Two cover halves of a pedal housing leave a 28 mm gap along their edge. Close the front part of it.

From the crank axis, x toward the user and y up, the covers' outline runs:
- radius 154 about the axis, starting at about 99° beside a column;
- a hollow of radius 60 about (-187, 106);
- a nose of radius 75 about (-327, -225);
- straight down to y -305, the level of a tray's floor; the tray is cut back to x -389 here.

The cover walls are 2.6 thick, inside this outline, and lean in by 3° from their edges. They end at x -358, y -150. Below that the gap lies between two steel cheeks 60 apart, whose edges follow the nose and the straight; two 3 mm drive plates stand between the cheeks, 41.2 apart, with their edges 6.5 inside the outline. Three 16 mm posts with M4 cross holes stand behind, their outer sides 4.5 inside the outline, at (-389, -274), (-336, -146) and (-41, 135). A carrying handle is clamped over the lower two and pulls up to 170 N. It gets kicked and wiped. Yearly need: 800, one per trainer.

Between the cover walls and the posts there is only 1.9 mm, so the band has to be thin sheet. I take DC01, 1.5 mm thick, which leaves 0.4 mm of air under the covers' edges and, as their walls lean in, 0.2 mm at the band's own edges. DC01 bends easily round the hollow and the nose, and paint protects it.

The strip is 36 mm wide against a 28 mm gap, so 4 mm tucks under each cover edge and no slit shows there. Below the covers' ends that width would leave 12 mm open to each cheek, with slits of 2.6 and 6.4 mm beside the drive plate's edge. So the lowest 161 mm of the strip are 58 mm wide, which leaves 1 mm to each cheek. The shoulders of this wide part stop 0.8 mm short of the covers, whose ends are cut upright across the sloping strip, so a notch of up to 3 mm stays at each. It is cut flat with three 4.5 mm holes, then rolled to the outline. Each hole meets a post, where the screws pull the strip to its line. Between the upper two posts it lies free for about 415 mm, so there it is rolled up to 1 mm too far out. It then stands up to 0.6 mm in the way of the covers' edges, and is pressed in by hand through the gap while each cover is pushed on from the side. After that the cover walls hold it in by up to 0.8 mm, with at most 4.7 N (192 x 210 000 x 10.5 / 415³ = 5.9 N/mm), and no slit opens.

The handle's pull goes through its screws into the posts; the band is only clamped between. The lower end stops 1 mm above the level of the tray's floor and 8 mm ahead of the tray's edge; that slot faces the ground.

The part in CadQuery (millimetres):

```python
"""Front band, seen from the side. Here y is measured from the ground, 320 below the crank axis; z runs across the band from its middle."""

import math
import cadquery as cq

T15 = 1.52
T3 = 3.04
CLEAR = {3: 3.4, 4: 4.5, 5: 5.5, 6: 6.6, 8: 9, 10: 11}
TRAY_Z = 12
FLOOR = TRAY_Z + T3
NOSE, NOSE_R = (-327, 95), 75
CRANK = (0, 320)
HOUSING_R = 154
WAIST_AT, WAIST_ANGLE, WAIST_R = 215, 150.5, 60
BAND_INSET = 3
BAND_HALF = 18
FOOT_HALF, FOOT_L = 29, 161  # the wide part between the cheeks, up to just short of the covers' ends


def polar(r, angle, about=(0, 0)):
    return about[0] + r * math.cos(math.radians(angle)), about[1] + r * math.sin(math.radians(angle))


def heading(a, b):
    return math.degrees(math.atan2(b[1] - a[1], b[0] - a[0]))


def wrap(*circles):
    """Turns (start, middle, end) of a cord laid round circles (x, y, radius): anticlockwise, or clockwise where the radius is negative."""
    ways = [heading(a, b) - math.degrees(math.asin((b[2] - a[2]) / math.dist(a[:2], b[:2]))) for a, b in zip(circles, circles[1:] + circles[:1])]
    turns = []
    for i, (x, y, r) in enumerate(circles):
        sweep = (ways[i] - ways[i - 1]) % 360 - 360 * (r < 0)
        turns.append(tuple(polar(r, ways[i - 1] - 90 + sweep * part, (x, y)) for part in (0, 0.5, 1)))
    return turns


def strip(outer, inner, half):
    """A bent sheet between two rows of turns, reaching half its width to each side."""
    section = cq.Workplane("XY").moveTo(*outer[0][0])
    for start, middle, end in [*outer[1:], *(turn[::-1] for turn in inner[::-1])]:
        section = section.lineTo(*start)
        if start != end:
            section = section.threePointArc(middle, end)
    return section.close().extrude(half, both=True)


def waist_and_nose(inset):
    return (*polar(WAIST_AT, WAIST_ANGLE, CRANK), -WAIST_R - inset), (*NOSE, NOSE_R - inset)


def band_end(angle, way, inset):
    """A short straight that leaves the housing's circle at this angle."""
    return *polar(4, angle + 90 * way, polar(HOUSING_R - inset, angle, CRANK)), 0


def band_line(inset):
    return wrap(band_end(100, -1, inset), (*CRANK, HOUSING_R - inset), *waist_and_nose(inset), (NOSE[0] - NOSE_R + inset, FLOOR + 1, 0))


def make_front_band():
    outer, inner = band_line(BAND_INSET), band_line(BAND_INSET + T15)
    band = strip(outer, inner, BAND_HALF)

    # the wide foot: round the nose and a little way up the slope
    slope = heading(outer[3][0], outer[2][2])
    nose_length = math.radians(90 - slope) * (NOSE_R - BAND_INSET)
    up_slope = FOOT_L - nose_length - math.dist(outer[3][2], outer[4][0])
    foot = [[(polar(up_slope, slope, line[3][0]),) * 3, *line[3:]] for line in (outer, inner)]
    band = band.union(strip(*foot, FOOT_HALF))

    # screws, facing outward: handle bottom, handle top, before the column
    screws = [
        ((NOSE[0] - NOSE_R + BAND_INSET, 46), 180),
        (polar(49, slope, outer[3][0]), slope + 90),
        (polar(HOUSING_R - BAND_INSET, 107, CRANK), 107),
    ]
    for at, facing in screws:
        plane = cq.Plane(origin=(*at, 0), xDir=(0, 0, 1), normal=(*polar(1, facing), 0))
        band = band.cut(cq.Workplane(plane).circle(CLEAR[4] / 2).extrude(-4))
    return band


result = make_front_band()
```
